- This small part anchors a cable on the back of a servo inside a snake robot's link. Beyond it the cable sways as the joint turns ±90°; before it nothing may move.
- Datum: the servo's end face; x runs along its back, heights are measured off the back.
- Cable: 3.5 mm, with a rubber sleeve 5.5 mm across and 5 mm long. Sleeve centre at x = 6.75, 3.4 mm high, pointing 8° down toward the servo.
- Plugs on both sides leave 12.6 mm between them.
- Two outer shells close over it, 9 mm above the back at the middle. From x = 12.95 they leave a passage 9.6 mm wide, which widens to 12.6 mm between x = 14.75 and 17.35, 2.7 mm high. Above that it is 8 mm wide for the cable, and its roof is lowest at x = 16.85, 4.55 mm above the back.
- The servo's back has no free threads, and the case may not be cut.
- The sleeve is pressed in by hand from outside.
- Dry indoor use; 72 a year.

With no thread to use, the shells have to hold the part. It lies on the servo, 9 mm wide, and two toes reach into the shells' passage. Each toe ends in an ear. The ears span 12 mm, so they hook 1.2 mm behind the shell on each side, with 0.3 mm of play along the spine.

The seat is 4.9 mm across, which squeezes the 5.5 mm sleeve by 0.6 mm. It opens outward through a 3.9 mm slot: the cable drops in, and the sleeve has to be pressed past the lips. The seat's 8° tilt aims the cable into the passage without a kink.

The toes stand 5.8 mm apart, which leaves the cable 1.15 mm on each side to start its sway.

It is printed in ABS on its foot. The seat then faces up and needs no supports.

The part in build123d (millimetres):

```python
"""Bay clip. Lies on the servo's back between the plugs, grips the lead's sleeve and aims the lead into the shells' duct.
The shells shut it in, and hold it by its ears.
Here x counts from the link's front joint, so the servo's end face is at x = 34.75. Its back is at z = -17, and outward is -Z."""

from build123d import *

LINK = 70
BODY_R = 28
WALL = 2
PLAY = 0.2  # round what a printed piece holds
SEAT_PLAY = 0.3  # between a shell's upright faces and what it closes over
SERVO_L = 46.5
SERVO_H = 34
SERVO_NOSE = 11.25
SERVO_END = LINK + SERVO_NOSE - SERVO_L
BOSS_D = 7.8
BOSS_X = 51.6
BEVEL = 0.8
LEAD_D = 3.5  # over its braid
FENCE_R = BODY_R - WALL - SEAT_PLAY
SLEEVE_L = 5
SLEEVE_SEAT = 4.9
SEAT_END = 1.2
CLIP_X, CLIP_Z, CLIP_RISE, CLIP_W = 41.5, -20.4, 8, 9
TOE_L, TOE_H, TOE_GAP, EAR_D, EAR_SPAN = 4.4, 2.4, 5.8, 2, 12  # the clip's toes reach into the shells' bosses, and hook there by their ears
HIGH = (Align.CENTER, Align.CENTER, Align.MAX)
ONWARD = (Align.MIN, Align.CENTER, Align.CENTER)
LENGTHWISE = Plane(origin=(0, 0, 0), x_dir=(0, 0, 1), z_dir=(1, 0, 0)).location
FAR = 4 * BODY_R


def across(x):
    """The plane across the spine at x; its own x and y are the link's Y and Z."""
    return Plane.YZ.offset(x)


def under_servo(x, y, z, heading, rise=0):
    """A place of the lead at the servo's back: its Z runs along the lead and its Y outward. A rise tips its Z toward the servo."""
    return Pos(x, y, z) * Rot(0, 0, heading) * Rot(0, -rise, 0) * Rot(90, 0, 0) * LENGTHWISE


BAY_GRIP = under_servo(CLIP_X, 0, CLIP_Z, 0, CLIP_RISE)


def clip_foot(play=0):
    """Plan of the bay clip's toes and ears, or with play, of their room in the shells."""
    with BuildSketch(mode=Mode.PRIVATE) as foot:
        with Locations((BOSS_X - BOSS_D / 2 - SEAT_PLAY, 0)):
            Rectangle(TOE_L + play, CLIP_W + 2 * play, align=(Align.MIN, Align.CENTER))
            with Locations((TOE_L - EAR_D / 2, 0)):
                SlotOverall(EAR_SPAN + 2 * play, EAR_D + 2 * play, rotation=90)
    return foot.sketch_local


front, back = SERVO_END, BOSS_X - BOSS_D / 2 - SEAT_PLAY
with BuildPart() as clip:
    with BuildSketch(across(front)):
        with Locations((0, -SERVO_H / 2)):
            Rectangle(CLIP_W, BODY_R, align=(Align.CENTER, Align.MAX))
        Circle(FENCE_R, mode=Mode.INTERSECT)
    extrude(amount=back - front)
    with BuildSketch(Plane.XY.offset(-SERVO_H / 2)):
        add(clip_foot())
    extrude(amount=-TOE_H)
    with Locations(BAY_GRIP):
        Cylinder(SLEEVE_SEAT / 2, SLEEVE_L + 2 * PLAY, rotation=(0, 0, 90), mode=Mode.SUBTRACT)
        with Locations((0, 0, -SLEEVE_L / 2 - PLAY - SEAT_END)):
            Box(FAR, FAR, FAR, align=HIGH, mode=Mode.SUBTRACT)
    with BuildSketch(Plane(BAY_GRIP)):
        with Locations((0, BODY_R / 2)):
            SlotCenterToCenter(BODY_R, LEAD_D + 2 * PLAY, rotation=90)
    extrude(amount=BODY_R, both=True, mode=Mode.SUBTRACT)
    with Locations((back, 0, 0)):
        Box(FAR, TOE_GAP, FAR, align=ONWARD, mode=Mode.SUBTRACT)
    chamfer(clip.edges().filter_by(Axis.X).group_by(Axis.Z)[0], BEVEL)

result = clip.part
```
